Holds the trailing tail wheel of a 13 kg robotic mower.

- Datum: the swivel stem's axis, with heights from the ground.
- Stem: 9.96 mm, fixed in the fork and rising from it.
- A 20 mm thrust washer rests on the fork's top at height 101. Away from the stem, stay below 105.
- Wheel: 80 mm across and 30 mm wide, with its axle 25 mm behind the stem at height 40. Bearings and spacers measure 37 mm overall.
- Axle: 5.98 mm, slid in from one side. Its head and clip are 43.8 mm apart.
- Load: 40 N standing; 100 N from any side at the axle when the wheel strikes an edge.
- Works in wet grass and soil, and swivels without limit.
- 30,000 a year.

One zinc casting makes crown, legs and stem boss together, with no welds to rust. It is powder coated.

The crown's underside is at height 84, 4 mm above the wheel. Its plate is 4 mm thick, and five ribs tie it to the boss, which rises to the washer at 101. That gives the stem a seat 17 mm long, reamed to 9.94 mm for a press fit. Its 0.02 mm of interference grips, at about 135 MPa in the boss's 3.2 mm wall. A 9.9 mm bore would be too tight: 0.06 mm of interference would put some 400 MPa into that wall, and zinc yields near 220 MPa.

The legs are 36 mm apart at the crown and draw apart slightly downward, so the die releases them. At the axle they leave about 0.3 mm of play on each side of the spacers. Each leg tapers from 4.4 mm thick at the crown and narrows from 49 mm to 15 mm at its foot, following the bending moment. If one leg alone takes 100 N sideways, the stress stays near 30 MPa, far below zinc's strength. In a sharp inside corner at the crown that stress would peak, and a casting cracks there first, so a 1 mm radius runs along both broad faces of each leg. At their narrow ends, front and rear, the legs meet the crown at a blunt 120° or more.

Both 6.1 mm axle eyes are drilled in a jig, which keeps them in line and square to the stem.

CAD program (CadQuery, mm):

```python
"""Caster fork."""

import math
import cadquery as cq

DRAFT = 1
FAR = 500  # reach of a cut that goes through everything
CASTER_D = 80
TRAIL = 25
STEM_D = 10
FORK_CROWN = 84
FORK_TOP = 101
FORK_GAP = 36
FORK_LEG = 4.4
FORK_ROOT_R = 1  # where the legs' broad faces meet the crown
FORK_BORE = 9.94  # reamed; the 9.96 stem is pressed in
FORK_EYE = 6.1


def lean(height, draft=DRAFT):
    return abs(height) * math.tan(math.radians(draft))


def rib(start, reach, root, tip, thick=2.0):
    """A drafted rib along x from start to reach."""
    return (
        cq.Workplane("XY", origin=((start + reach) / 2, 0, root))
        .rect(reach - start, thick)
        .extrude(tip - root, taper=0.7)
    )


def fork_body():
    """The fork as it leaves the die, before its holes are drilled."""
    axle_z, crown_top, outer = CASTER_D / 2, FORK_CROWN + 4, FORK_GAP / 2 + FORK_LEG
    front, rear = -18, TRAIL + 11
    # a bevel blunts the corner between the leg's rear end and the crown
    leg = (
        cq.Workplane("YZ")
        .polyline([
            (front + 3, FORK_CROWN + 1),
            (rear - 1, FORK_CROWN + 1),
            (rear - 1, FORK_CROWN),
            (rear - 2, FORK_CROWN - 1),
            (TRAIL + 8, axle_z - 9),
            (TRAIL - 7, axle_z - 9),
        ])
        .close()
        .extrude(2 * outer, both=True)
        .edges("|X").edges("<Z").fillet(7)
    )
    taper = lean(FORK_CROWN - axle_z + 10)
    # a leg's section, which spreads into the crown with a radius on both faces
    inner, flare = FORK_GAP / 2, FORK_ROOT_R + 0.2
    section = (
        cq.Workplane("XZ")
        .polyline([
            (inner - flare, FORK_CROWN + 1),
            (outer + flare, FORK_CROWN + 1),
            (outer + flare, FORK_CROWN),
            (outer, FORK_CROWN),
            (outer - taper, axle_z - 10),
            (inner + taper, axle_z - 10),
            (inner, FORK_CROWN),
            (inner - flare, FORK_CROWN),
        ])
        .close()
        .extrude(2 * rear, both=True)
        .edges("|Y")
        .edges(cq.selectors.BoxSelector(
            (inner - 0.5, -1, FORK_CROWN - 0.5), (outer + 0.5, 1, FORK_CROWN + 0.5)
        ))
        .fillet(FORK_ROOT_R)
    )
    legs = leg.intersect(section).mirror("YZ", union=True)

    crown = (
        cq.Workplane("XY", origin=(0, (front + rear) / 2, FORK_CROWN))
        .rect(2 * outer + 4, rear - front)
        .extrude(crown_top - FORK_CROWN)
        .edges("|Z").fillet(2)
        .faces(">Z").edges().chamfer(1)
    )
    post_h = FORK_TOP - (crown_top - 1)
    post = (
        cq.Workplane("XY", origin=(0, 0, crown_top - 1))
        .circle((STEM_D + 6.4) / 2 + lean(post_h))
        .extrude(post_h, taper=DRAFT)
    )
    body = legs.union(crown).union(post)
    for turn, reach in ((0, 20), (55, 30), (125, 30), (180, 20), (270, 16)):
        body = body.union(
            rib(7, reach, crown_top - 1, crown_top + 7, 2.6).rotate((0, 0, 0), (0, 0, 1), turn)
        )
    return body


bore = (
    cq.Workplane("XY", origin=(0, 0, FORK_CROWN))
    .circle(FORK_BORE / 2)
    .extrude(FORK_TOP - FORK_CROWN)
)
eye = (
    cq.Workplane("YZ")
    .center(TRAIL, CASTER_D / 2)
    .circle(FORK_EYE / 2)
    .extrude(FAR, both=True)
)

result = fork_body().cut(bore).cut(eye)
```
